- The boom's half of the joint by which a drone's tail comes off for transport.
- Datum: the joint face. All distances run forward from it.
- Boom tube: carbon, 25 mm outside, 23 inside, ends at 96 mm. The boom's outer shells end at 73 mm.
- Tail's plug: a 27.94 mm round nose, 40 mm long.
- Union nut: M36 x 1.5, reaches forward to 26 mm.
- Servo connector: 10 mm across, 11.8 long, mating face at 40.4 mm, held by an M3 screw from the side. Its 2.5 mm lead comes along outside the tube, under the shells.
- Load: 75 N on the tail, 246 mm behind the face.
- Showers. 120 a year.

The tail's 75 N bends the joint, so the plug's nose gets a deep bore: 28 mm across and 40.4 deep, with 0.06 mm of play. The nut only has to pull the faces together.

Toward the boom, a 22.9 mm spigot goes 35 mm into the tube. Its mouth is the weakest section: 75 N x 342 mm is 26 N m, and with a 20 mm bore that gives 52 MPa, far below 6061's yield.

From 96 to 73 mm the outside is 25 mm, level with the tube, so the shells close over it. The lead gets in here, through an 8 mm side hole at 85 mm that the shells cover. Behind that the body is 32 mm across, slimmer than the 20 mm of thread at the joint, so the nut's mouth can run on past the thread's end. The shells' end leaves a slit of up to 0.4 mm round this body; a bead of sealant must close it, or showers can reach the side hole.

A thick ring between the two bores holds the connector and its screw. Bore, face and thread are turned in one chucking, so they run true to each other. Anodising protects the aluminium where it touches carbon.

The model, in CadQuery:

```python
"""Coupling socket. Z = 0 is the joint face and Z points aft, so the brief's distances are negative here."""

import cadquery as cq

SEAM = 0.2  # gap between the shells' end and the body's shoulder
MINI_D = 10
BOOM_Y = -627
BOOM_TUBE, BOOM_TUBE_Y = (25, 23), (-604, 477)
COUPLING_Y = -700
COUPLING_D = 32
COUPLING_BORE = 28
COUPLING_THREAD = (36, 1.5)
COUPLING_NOSE = 40
COUPLING_SPIGOT = 35
SLEEVE_SCREW = (-47.5, 12)


def turned(*profile):
    """A half section of (radius, z), revolved about Z."""
    return cq.Workplane("XZ").polyline(profile).close().revolve(360, (0, 0, 0), (0, 1, 0))


SHELL_END, TUBE_END = COUPLING_Y - BOOM_Y + SEAM, COUPLING_Y - BOOM_TUBE_Y[0]
SOCKET_END, THREAD_LENGTH, LEAD_HOLE = TUBE_END - COUPLING_SPIGOT, 20, (TUBE_END + 11, 8)
SPIGOT_R, THREAD_R = BOOM_TUBE[1] / 2 - 0.05, COUPLING_THREAD[0] / 2
SOCKET_OUTSIDE = (
    (SPIGOT_R - 0.5, SOCKET_END),
    (SPIGOT_R, SOCKET_END + 0.5),
    (SPIGOT_R, TUBE_END),
    (BOOM_TUBE[0] / 2, TUBE_END),
    (BOOM_TUBE[0] / 2, SHELL_END),
    (COUPLING_D / 2, SHELL_END),
    (COUPLING_D / 2, -THREAD_LENGTH),
    (THREAD_R, -THREAD_LENGTH),
    (THREAD_R, -1),
    (THREAD_R - 1, 0),
)
SOCKET_INSIDE = (
    (COUPLING_BORE / 2 + 0.8, 0),
    (COUPLING_BORE / 2, -0.8),
    (COUPLING_BORE / 2, -COUPLING_NOSE - 0.4),
    (MINI_D / 2 + 0.05, -COUPLING_NOSE - 0.4),
    (MINI_D / 2 + 0.05, -COUPLING_NOSE - 12),
    (10, -COUPLING_NOSE - 12),
    (10, SOCKET_END),
)

lead_hole = cq.Workplane("YZ", origin=(0, 0, LEAD_HOLE[0])).circle(LEAD_HOLE[1] / 2).extrude(20)  # for the servo lead
screw_hole = cq.Workplane("XZ", origin=(0, 0, SLEEVE_SCREW[0])).circle(3 / 2).extrude(-20)  # towards +Y

result = turned(*SOCKET_OUTSIDE, *SOCKET_INSIDE).cut(lead_hole).cut(screw_hole)
```
